We need the landing leg of a 10 kg drone, 160 a year at four per aircraft.

Measure from the leg's top end. A round spigot, 19.8 mm in diameter, reaches 30 mm into the leg and is bonded there. It has M3 threads on both sides, 16 mm down, for a screw from each side as a second hold. The spigot's shoulder is 24 mm across.

The bottom end stands in a bought rubber foot for 22 mm tube, on a floor 354 mm below the top. The rubber under it is 6 mm thick. On the rear legs, clamps for 22 mm tube grip the outside.

The leg leans 22 degrees outward. In a hard landing the ground pushes straight up on one foot with 200 N. Feet also catch on kerbs. It works in water and detergent.

Foot and spigot settle the section: 22 mm outside, 20 mm inside, so a 1 mm wall. What remains is whether a stock tube of that size is strong enough, and in which alloy.

Of the 200 N, 200 × sin 22° = 75 N act across the leg. The tube bends most at the spigot's end, 330 mm above the sole: 75 N × 330 mm / 331 mm³ = 75 MPa. Ordinary 6061 would carry that. I take 7075-T6, because at nearly the same weight it stands about 1.8 times the load before it stays bent, and a foot that catches on a kerb isn't covered by the landing case.

The tube is sawn to 354 mm and cross-drilled once at 3.2 mm, 16 mm from the top. The hole runs square to the lean, so it lies where bending stress is lowest. Paint protects the outside.

CAD program (build123d, mm):

```python
"""Leg."""

from build123d import *

M3_CLEAR = 3.2
LEG_D = 22
LEG_WALL = 1
LEG_REACH = 386
SOCKET_SHOULDER = -26
LEG_SCREW_Z = -42
FOOT_SOLE = 6
LEG_L = LEG_REACH - FOOT_SOLE + SOCKET_SHOULDER
UP = (Align.CENTER, Align.CENTER, Align.MIN)
PY = (0, 1, 0)


def post(at, way, d, length, mode=Mode.ADD):
    """A round boss from a point along a direction."""
    with Locations(Plane(at, z_dir=way).location):
        Cylinder(d / 2, length, align=UP, mode=mode)


def hole(at, way, d, depth):
    post(at, way, d, depth, Mode.SUBTRACT)


def half_section(points):
    """A closed outline of (radius, z), to be revolved."""
    with BuildSketch(Plane.XZ) as section:
        Polygon(*points, align=None)
    return section.sketch


def to_axis(profile, bore=0):
    return half_section([(bore / 2, profile[0][1]), *profile, (bore / 2, profile[-1][1])])


def ring(outer, bore, z0, z1, mode=Mode.ADD):
    revolve(to_axis([(outer / 2, z0), (outer / 2, z1)], bore), Axis.Z, mode=mode)


with BuildPart() as leg:
    ring(LEG_D, LEG_D - 2 * LEG_WALL, -LEG_L, 0)
    hole((0, -LEG_D, LEG_SCREW_Z - SOCKET_SHOULDER), PY, M3_CLEAR, 2 * LEG_D)

result = leg.part
```
